- Four of these in each robot tool, 400 a year, each tying one rail across another at a right angle.
- Datum: the crossing point on the lower rail's top face. The lower rail runs along Y, the upper along X. Both are 25 mm square with a 6 mm slot in the middle of each face, for M5 nuts 1.8 mm below the surface.
- Depth is scarce: the rails' facing surfaces may be at most 8 mm apart.
- The upper rail is slid along the lower one by hand during set-up and must stay square to it.
- Once tightened, the joint must not slip under 100 N.
- Keep within 60 x 60 mm.

Screws can reach each rail's slot only from beside the other rail, so the piece has to spread past both. Its four 5.5 mm holes lie 20 mm from the centre. A 9 mm washer there clears the neighbouring rail's side by 3 mm. Two screws go up into the upper rail and two go down into the lower.

A channel 25.3 mm wide and 2 mm deep in each face straddles its rail. It keeps the rails square yet lets them slide once the screws are slack. The web between the channels is 5 mm, inside the 8 mm allowed.

At 5 N m an M5 screw pulls about 5 kN. Two of them with friction of 0.15 hold 1.5 kN against the 100 N.

The outline is a 50 mm octagon, because the corners between the rails carry nothing. It is milled from 6061-T6 in two set-ups: outline, holes and one channel from above, then the other channel from below.

The model, in CadQuery:

```python
"""Cross connector."""

import cadquery as cq

CLEARANCE = {3: 3.4, 4: 4.5, 5: 5.5, 6: 6.6}
RAIL = 25
CROSS, CROSS_END, CROSS_WEB, CROSS_LIP, CROSS_SCREW_AT = 50, 26, 5, 2, 20
CROSS_CHANNEL = RAIL + 0.3


def quartered(side):
    """An outline from one of its four sides."""
    result = []
    for _ in range(4):
        result, side = result + side, [(-y, x) for x, y in side]
    return result


CROSS_OUTLINE = quartered([(CROSS / 2, -CROSS_END / 2), (CROSS / 2, CROSS_END / 2)])
CROSS_HOLES = quartered([(CROSS_SCREW_AT, 0)])

lower_channel = (
    cq.Workplane("XY")
    .workplane(offset=-CROSS_LIP)
    .box(CROSS_CHANNEL, CROSS, CROSS_LIP, centered=(True, True, False))
)
upper_channel = (
    cq.Workplane("XY")
    .workplane(offset=CROSS_WEB)
    .box(CROSS, CROSS_CHANNEL, CROSS_LIP, centered=(True, True, False))
)

cross = (
    cq.Workplane("XY")
    .workplane(offset=-CROSS_LIP)
    .polyline(CROSS_OUTLINE)
    .close()
    .extrude(CROSS_WEB + 2 * CROSS_LIP)
    .cut(lower_channel)  # straddles the lower rail
    .cut(upper_channel)  # cradles the upper rail
    .pushPoints(CROSS_HOLES)
    .circle(CLEARANCE[5] / 2)
    .cutThruAll()
)

result = cross
```
